Between a robot's forearm and hand sits a small cross-piece that gives the wrist its two axes. Datum: the middle of the upright axis.

- Forearm: two plates, faces 15 mm above and below the datum. Their front edges curve back at a radius of 27 mm from a nose 7 mm ahead of it. The link swings 25° each way on two 4 mm pins, fixed in the link, whose 7 mm heads turn in the plates.
- Hand: pitches 60° each way about a cross axis 24 mm ahead. Its cheeks stand 40.6 mm apart; its fixed 4 mm pins reach in to 14.2 mm from the middle. An 18 mm wheel on the hand turns between them.
- Cords: one 1.2 mm cord on each side pulls the link round, arriving 18 mm out and 8 mm up, with 287 N at stall. The hand presses back as hard.
- Six 2 mm liners and a flat lead pass through the middle. So do the two 1.2 mm cords that pitch the hand, through eyes in the upright pins 7 mm above and below the datum.

Keep it light. Indoor use; 60 a year.

Leads through the middle rule out a solid block, so the link is a ring: two bars joined by two cheeks, round an opening of 28 × 18 mm. It is 29.4 mm high and 40 mm wide, which leaves 0.3 mm to each plate and each cheek of the hand.

I print it in ASA, for lightness, lying on its side. The pull toward the forearm then runs along the layers of the cheeks. The bars bend across the layers, so they are 12 mm deep from back to front. The cheeks are 6 mm thick and give the hand's pins over 5 mm of bearing.

The upright pins sit in 5.7 mm of bar. With cord and hand both at stall, the upper one takes about 287 × 24 / 32 + 144 = 359 N. Bare in the ASA, a 4 mm pin would press with a mean of only 16 MPa. But the plate pushes on the pin's head, 4.15 mm beyond the middle of the seat, and this tilt would add 6 × 359 × 4.15 / (4 × 5.7²) = 69 MPa at the seat's outer edge. Those 85 MPa are nearly twice the 45 or so at which ASA yields. So each pin has a 10 mm aluminium sleeve round it, 5.7 mm long, and the ASA's edge sees 85 × 4 / 10 = 34 MPa, to be tested. The pin is pressed into its sleeve first, so that its knurl doesn't strain the print; then the sleeve is set in epoxy in a 10.3 mm hole, flush with the bar's outside. The two sleeves add 1.2 g.

Each cord is knotted in a 4 mm cross hole in its cheek, so the knot takes the pull and a small screw only the tail. Pockets inside cheeks and bars save weight. The cross pins' holes are finished in a jig, which also holds the upright pins in line, with their eyes fore and aft, while the epoxy sets.

The model, in build123d:

```python
"""Wrist link."""

import math
from build123d import *

WRIST = 24
GAP = 0.4  # between links that move on each other
RUN = 0.3  # on the diameter of a pin that turns in a print
BOND = 0.3  # on the diameter of a seat that is glued
LEAD_IN = 0.5
FAR = 300
TENDON_WAY = 1.6
SCREWS = {
    "Shell screw": ("TAPPING", 2.9, 13, 5.5, 2.4), "Fan screw": ("TAPPING", 2.9, 19, 5.5, 2.4),
    "Cover screw": ("TAPPING", 2.2, 9.5, 4.2, 1.8), "Panel screw": ("TAPPING", 2.2, 9.5, 4.2, 1.8), "Board screw": ("TAPPING", 2.2, 6.5, 4.2, 1.8),
    "Cord screw": ("TAPPING", 2.2, 6.5, 4.2, 1.8), "Horn screw": ("ISO7380", 3, 8, 5.7, 1.65),
    "Centre screw": ("ISO7045", 2, 5, 4, 1.6), "Case screw": ("ISO7045", 2, 8, 4, 1.6), "Socket screw": ("ISO4762", 3, 22, 5.5, 3),
    "Clamp screw": ("ISO4762", 4, 25, 7, 4), "Bridge screw": ("ISO4762", 4, 35, 7, 4),
    "Neck bolt": ("ISO4762", 4, 75, 7, 4), "Foot screw": ("TAPPING", 2.9, 9.5, 5.5, 2.4), "Drum screw": ("ISO7380", 3, 10, 5.7, 1.65)}
HORN_HOLE = 3.1  # drilled in a jig: the horn screws drive by their shanks, not by friction
PLATE_Z = 15
LINK_HALF, LINK_OPENING, LINK_RING_X, LINK_R = 20, (14, 9), (2, 14), 8
LINK_TOP = PLATE_Z - RUN
LINK_POCKETS = [((4.4, 17), (-17.6, 17.6), (-6, 2.5)), ((6.5, 15), (-12, 12), (-12, 12))]  # inside the cheeks and the bars
LINK_SCREWS, LINK_CORD_AT = [(10.5, -16.5), (10.5, 16.5)], (2, 18, 8)
LINK_KNOT, LINK_KNOT_D, LINK_TAIL_X = (15, 5.6), 4, 13  # the sideways cords are knotted in a cross hole of each cheek
WRIST_PIN_D = 4
PIN_SLEEVE_D = 10  # aluminium, reamed to 3.99 and pressed onto each upright pin before it is glued in; it spreads the pin's tilt over the print
ADD = Mode.ADD
CUT = Mode.SUBTRACT
UP = (Align.CENTER, Align.CENTER, Align.MIN)
X, Y, Z = Vector(1, 0, 0), Vector(0, 1, 0), Vector(0, 0, 1)
ALL = (-FAR, FAR)


def at(origin, out=Z, along=None):
    """A place whose Z points out and whose X points along."""
    return Location(Plane(origin, x_dir=along, z_dir=out))


def both(half):
    return -half, half


def polar(radius, angle, centre=(0, 0)):
    return centre[0] + radius * math.cos(math.radians(angle)), centre[1] + radius * math.sin(math.radians(angle))


def slab(x, y, z, mode=ADD):
    with Locations((sum(x) / 2, sum(y) / 2, sum(z) / 2)):
        Box(abs(x[1] - x[0]), abs(y[1] - y[0]), abs(z[1] - z[0]), mode=mode)


def rod(d, start, end, mode=ADD):
    run = Vector(end) - Vector(start)
    with Locations(at(start, run)):
        Cylinder(d / 2, run.length, align=UP, mode=mode)


def rod_y(d, y, mode=ADD, x=0, z=0):
    rod(d, (x, y[0], z), (x, y[1], z), mode)


def rod_z(d, z, mode=ADD, spots=((0, 0),)):
    with Locations(*[(x, y, min(z)) for x, y in spots]):
        Cylinder(d / 2, abs(z[1] - z[0]), align=UP, mode=mode)


def tunnel(d, points):
    """A way for a lead or a cord; its legs overlap at the bends."""
    for a, b in zip(points, points[1:]):
        past = (Vector(b) - Vector(a)).normalized() * d / 4
        rod(d, Vector(a) - past, Vector(b) + past, CUT)


def turned(profile):
    """A solid about Z from (radius, z) corners."""
    with BuildPart() as solid:
        with BuildSketch(Plane.XZ):
            Polygon(*profile, align=None)
        revolve(axis=Axis.Z)
    return solid.part


def clearance(kind):
    return HORN_HOLE if kind in ("Horn screw", "Drum screw") else SCREWS[kind][1] + GAP


def pilot(kind):
    standard, d = SCREWS[kind][:2]
    return round(0.78 * d, 1) if standard == "TAPPING" else clearance(kind)


def counterbore(kind):
    return SCREWS[kind][3] + 0.7


def screw_holes(kind, seats, grip, sunk=60):
    """At each seat a counterbore, a clearance hole through the grip, and a pilot for a tapping screw."""
    standard, _, length = SCREWS[kind][:3]
    clear, bore = clearance(kind) / 2, counterbore(kind) / 2
    profile = [(0, sunk), (bore, sunk), (bore, 0)] if sunk else [(0, 0)]
    profile += [(clear, 0), (clear, -grip - LEAD_IN / 2)]
    if standard == "TAPPING":
        profile += [(pilot(kind) / 2, -grip - LEAD_IN), (pilot(kind) / 2, -length - 1)]
    tool = turned(profile + [(0, profile[-1][1])])
    with Locations(*seats):
        add(tool, mode=CUT)


def seats_z(spots, z, way=1):
    return [at((x, y, z), Z * way, X) for x, y in spots]


back, front = LINK_RING_X
with BuildPart() as link:
    with BuildSketch():
        Circle(LINK_R)
        Polygon((0, -LINK_R + 1), (back, -LINK_OPENING[0]), (back, -LINK_HALF), (front, -LINK_HALF), (front, LINK_HALF), (back, LINK_HALF), (back, LINK_OPENING[0]), (0, LINK_R - 1), align=None)
    extrude(amount=LINK_TOP, both=True)
    with BuildSketch(Plane.XZ.offset(LINK_OPENING[0]), Plane.XZ.offset(-LINK_HALF)):
        with BuildLine():
            Polyline(polar(LINK_R, 60, (WRIST, 0)), (front, LINK_TOP), (front, -LINK_TOP), polar(LINK_R, -60, (WRIST, 0)))
            CenterArc((WRIST, 0), LINK_R, -60, 120)
        make_face()
    extrude(amount=LINK_HALF - LINK_OPENING[0], dir=-Y)
    slab(ALL, both(LINK_OPENING[0]), both(LINK_OPENING[1]), CUT)
    for box in LINK_POCKETS:
        slab(*box, CUT)
    rod_z(PIN_SLEEVE_D + BOND, ALL, CUT)
    rod_y(WRIST_PIN_D + RUN, ALL, CUT, x=WRIST)
    x, y, z = LINK_CORD_AT
    for way in (1, -1):
        knot = LINK_KNOT[0], way * y, LINK_KNOT[1]
        tunnel(TENDON_WAY, [(x, way * y, z), knot, (LINK_TAIL_X, way * y, LINK_TOP)])  # the knot takes the pull, and the screw only the tail
    rod_y(LINK_KNOT_D, ALL, CUT, *LINK_KNOT)
    screw_holes("Cord screw", seats_z(LINK_SCREWS, LINK_TOP), 0, sunk=0)

result = link.part
```
